- Presses a syringe barrel down into a V-groove, and swings aside when the syringe is changed.
- Barrels: 16 to 33 mm outside, plastic, not to be scratched.
- It turns on an upright screw's shoulder, 5.5 mm in diameter and 1.65 mm long, between a collar above and a washer below, both 10 mm across.
- The barrel's axis passes 23.5 mm from the screw's axis, at right angles to the plate.
- The screw brings the plate down; it must press with 50 N and keep some spring, so that the setting does not shake loose.
- Wiped with 70% ethanol, touched with gloves.
- Yearly number: 500.

The plate is a short cantilever that must bend a little and always come back. I cut it by laser from 301 spring strip, roll the tip, then tumble and polish it.

- **Section 12 x 1.5 mm:** a 33 mm barrel touches about 30 mm from the screw, 25 mm beyond the collar's edge. The stress there is 50 × 25 / 4.5 = 280 MPa, and about 300 MPa beside the hole. Annealed 304 yields near 205 MPa and would stay bent; spring strip does not. The tip gives about 0.4 mm at full load, which keeps the screw tight.
- **Thickness and shoulder:** 1.5 mm in a 1.65 mm gap leaves 0.15 mm to swing freely.
- **Hole:** 5.7 mm on the 5.5 mm shoulder.
- **Curve:** 25° at an inside radius of 25 mm, wider than any barrel. Small barrels lie against the curve; the largest meet the tip, whose edges are therefore tumbled smooth.

CAD program (CadQuery, mm):

```python
"""Clamp plate."""

import math

import cadquery as cq

CLAMP_T = 1.5
CLAMP_W = 12
CLAMP_TAIL = 5.5
CLAMP_FLAT = 17.5
CLAMP_R = 25
CLAMP_BEND = 25
CLAMP_TIP = 2
PIVOT_D = 5.5


def bow(radius, angle):
    """Point on the bow, at an angle from the end of the flat."""
    a = math.radians(angle)
    return (
        -CLAMP_FLAT - radius * math.sin(a),
        -CLAMP_R - CLAMP_T + radius * math.cos(a),
    )


plate = (
    cq.Workplane("YZ")
    .moveTo(CLAMP_TAIL, 0)
    .lineTo(-CLAMP_FLAT, 0)
    .threePointArc(
        bow(CLAMP_R + CLAMP_T, CLAMP_BEND / 2), bow(CLAMP_R + CLAMP_T, CLAMP_BEND)
    )
    .polarLine(CLAMP_TIP, 180 + CLAMP_BEND)
    .polarLine(CLAMP_T, 270 + CLAMP_BEND)
    .polarLine(CLAMP_TIP, CLAMP_BEND)
    .threePointArc(bow(CLAMP_R, CLAMP_BEND / 2), (-CLAMP_FLAT, -CLAMP_T))
    .lineTo(CLAMP_TAIL, -CLAMP_T)
    .close()
    .extrude(CLAMP_W / 2, both=True)
)
plate = (
    plate.edges()
    .filter(lambda e: abs(e.Length() - CLAMP_T) < 0.01)
    .fillet(1)
)
plate = (
    plate.faces(">Z")
    .workplane(origin=(0, 0, 0))
    .hole(PIVOT_D + 0.2)
)

result = plate
```
